- Four of these hold a flat instrument plate above a robot's top deck.
- Datum: the deck's upper surface. The plate's underside is at 126.
- Below: a 5 mm aluminium deck, with a countersunk M6 × 16 screw from underneath.
- Above: a 6 mm aluminium plate with a 6.6 mm hole and an M6 × 16 button-head screw.
- Load: someone pushes the plate sideways with 300 N, shared by the four.
- The plate must come off without disturbing the deck.
- Dry laboratory, four a year.

A round bar threaded at each end lets plate and deck be screwed on separately, so the plate comes off alone. I take 16 mm bright bar in 6061 and face it to 126 on the lathe; its outside needs no turning.

Each pillar takes 75 N at its top. That makes 75 × 126 = 9.5 N m at the foot. With the M6 hole in the section the stress is about 24 MPa. The 16 mm end also gives the screw a broad seat to clamp against, which keeps the joint from rocking.

The screws enter 11 mm at the foot and 10 at the top. Both threads are 15 deep, so neither screw can bottom before it clamps. The two ends are the same, and the pillar fits either way up.

CAD program (OpenSCAD, mm):

```openscad
// Short pillar.

$fn = 96;

PITCH = 1;
CORE = 5;
EDGE = 0.5;
FRAME_TOP = 760;
TOP_T = 5;
TOP_Z = FRAME_TOP + TOP_T;
PILLAR_D = 16;
LOWER_Z = 891;
PILLAR_L = LOWER_Z - TOP_Z;
PILLAR_THREAD = [6, 15];
eps = 0.01;


// A hole that enters the face at z = 0 from above.
module drill(d, depth) {
    translate([0, 0, -depth])
        cylinder(d = d, h = depth + eps);
}


module drill_blind(d, depth) {
    rotate_extrude()
        polygon([
            [0, -depth - 0.3 * d],
            [d / 2, -depth],
            [d / 2, eps],
            [0, eps]
        ]);
}


// A thread, with its core hole three pitches deeper.
module tap_blind(size, depth) {
    drill_blind(CORE, depth + 3 * PITCH);
    drill(size, depth);
}


// A turned piece, with its edges broken.
module turn(d, length) {
    rotate_extrude()
        polygon([
            [0, 0],
            [d / 2 - EDGE, 0],
            [d / 2, EDGE],
            [d / 2, length - EDGE],
            [d / 2 - EDGE, length],
            [0, length]
        ]);
}


difference() {
    turn(PILLAR_D, PILLAR_L);
    translate([0, 0, PILLAR_L])
        tap_blind(PILLAR_THREAD[0], PILLAR_THREAD[1]);
    rotate([180, 0, 0])
        tap_blind(PILLAR_THREAD[0], PILLAR_THREAD[1]);
}
```
